Four of these carry the liquid tank of a spraying multicopter on its legs, so 800 are needed a year, and each bears up to 85 N when the craft climbs hard. The datum is a leg's axis 2 mm below the tank's ledge: the leg is a 20 mm tube that leans inward by 24 degrees toward the top, with a 3.2 mm locating hole on its inner side, and a separate cap with two 4.5 mm holes 29 mm apart grips it from outside. Level inward from there, the ledge has an M4 thread facing down at 69 mm, in a pocket 34 mm wide that ends at 84 mm, and its position scatters by 1 mm; the M4 button-head screw that goes up into it has a washer 12 mm across and 1.6 mm thick; a 10 mm rail that ties the front and rear pieces together passes at 27 mm, 1 mm below the ledge.

The piece turns a sloping round leg into a level shelf. That shape, with several accurate holes, is milled from a block of 6061.

Its saddle is half of a clamp, 38 mm wide and 16 mm tall, with two M4 threads for the cap's screws. It stops 0.5 mm short of the leg's middle, so the clamp closes on the tube. A hole in the seat takes a 3 mm spring pin, which sets height and direction on the leg.

From the saddle an arm 16 mm wide runs inward and thins to a 5 mm tab under the ledge. About 23 mm from the screw the arm is 7.4 mm deep: 85 N x 23 mm / 146 mm³ = 13 MPa. The tab ends 7 mm short of the pocket's wall.

The tab's hole is 7.5 mm, 1.75 mm clear all round an M4 screw, and so takes up the tank's scatter. The screw's head, 7.6 mm across, would all but slip through, so the 12 mm washer carries it: 1 mm off centre, and with 0.15 mm of its own play, it still laps the hole's rim by 1.1 mm. The rail goes through a 10.1 mm hole where the arm is deepest.

The part in OpenSCAD (millimetres):

```openscad
// Tank hanger. The origin is the datum on the leg's axis; x points outward, square to the leg, and z up the leg, 24 degrees off plumb.

$fn = 96;
eps = 0.01;

TUBE_D = 20;
SKID_Y = 285;
FOAM_D = 36;
SKID_Z = FOAM_D / 2;
SPLAY = 24;
PEG_D = 3;
PEG_SEAT = 4.5;
CAP_W = 38;
CAP_GAP = 0.5;
CAP_SCREW_Y = 14.5;
CAP_SCREW_D = 4;
LEDGE_Z = 274;
TANK_SCREW_Y = 103;
HANGER_Z = 272;
HANGER_T = 16;
HANGER_SADDLE = 14;
TAB_W = 16;
TAB_T = 5;
RAIL_D = 10;
RAIL_X = -27;
TAB_HOLE_D = 7.5;
CORNER_R = 8.5;

function unit(v) = v / norm(v);

// The arc that rounds a corner, from the side of the point before it to that of the point after it.
function round_corner(before, corner, after, r, steps = 16) =
    let (
        u = unit(before - corner),
        v = unit(after - corner),
        inward = unit(u + v),
        across = unit(v - u),
        half = acos(u * v) / 2,
        centre = corner + inward * r / sin(half)
    )
    [for (i = [0 : steps])
        let (a = (90 - half) * (2 * i / steps - 1))
        centre + r * (across * sin(a) - inward * cos(a))];

// A point of a hanger's side, given level from the leg's axis and in height from the tank's ledge.
function level(inward, up) =
    let (z = LEDGE_Z - HANGER_Z + up)
    [-inward * cos(SPLAY) + z * sin(SPLAY), inward * sin(SPLAY) + z * cos(SPLAY)];

TAB_SCREW = SKID_Y - (HANGER_Z - SKID_Z) * tan(SPLAY) - TANK_SCREW_Y;
TAB_AT = level(TAB_SCREW, 0);
RAIL_AT = level(-RAIL_X, -1);
RAIL_HOLE = RAIL_D + 0.1;

module hanger_side() {
    saddle_top = [-HANGER_SADDLE, HANGER_T / 2];
    saddle_bottom = [-HANGER_SADDLE, -HANGER_T / 2];
    polygon(concat(
        [[-CAP_GAP, -HANGER_T / 2], [-CAP_GAP, HANGER_T / 2]],
        round_corner([-CAP_GAP, HANGER_T / 2], saddle_top, level(24, 7), CORNER_R),
        [level(24, 7), level(32, 7)],
        round_corner(level(32, 7), level(46, 0), level(TAB_SCREW + 8, 0), CORNER_R),
        [level(TAB_SCREW + 8, 0), level(TAB_SCREW + 8, -TAB_T), level(TAB_SCREW - 10, -TAB_T)],
        round_corner(level(TAB_SCREW - 10, -TAB_T), level(32, -10), saddle_bottom, CORNER_R),
        [saddle_bottom]
    ));
}

// In the floor of a leg's seat, with the drill's point.
module peg_hole() {
    depth = PEG_SEAT + 1.5;
    r = PEG_D / 2;
    translate([-(TUBE_D / 2 - 0.5), 0, 0])
        rotate([0, -90, 0])
            rotate_extrude()
                polygon([[0, 0], [r, 0], [r, depth], [0, depth + r / tan(59)]]);
}

module hanger() {
    difference() {
        rotate([90, 0, 0])
            linear_extrude(CAP_W, center = true)
                hanger_side();

        // the arm is thinner than the saddle
        for (y = [1, -1])
            translate([-HANGER_SADDLE - 50, y * (TAB_W + CAP_W) / 2, 0])
                cube([100, CAP_W, 100], center = true);

        cylinder(d = TUBE_D, h = 2 * HANGER_T, center = true);

        translate([RAIL_AT[0], 0, RAIL_AT[1]])
            rotate([90, 0, 0])
                cylinder(d = RAIL_HOLE, h = TAB_W + 2 * eps, center = true);

        for (y = [1, -1])
            translate([-CAP_GAP + eps, y * CAP_SCREW_Y, 0])
                rotate([0, -90, 0])
                    cylinder(d = CAP_SCREW_D, h = HANGER_SADDLE + 2);

        peg_hole();

        translate([TAB_AT[0], 0, TAB_AT[1]])
            rotate([0, SPLAY, 0])
                translate([0, 0, -TAB_T - 1])
                    cylinder(d = TAB_HOLE_D, h = TAB_T + 1 + eps);
    }
}

hanger();
```
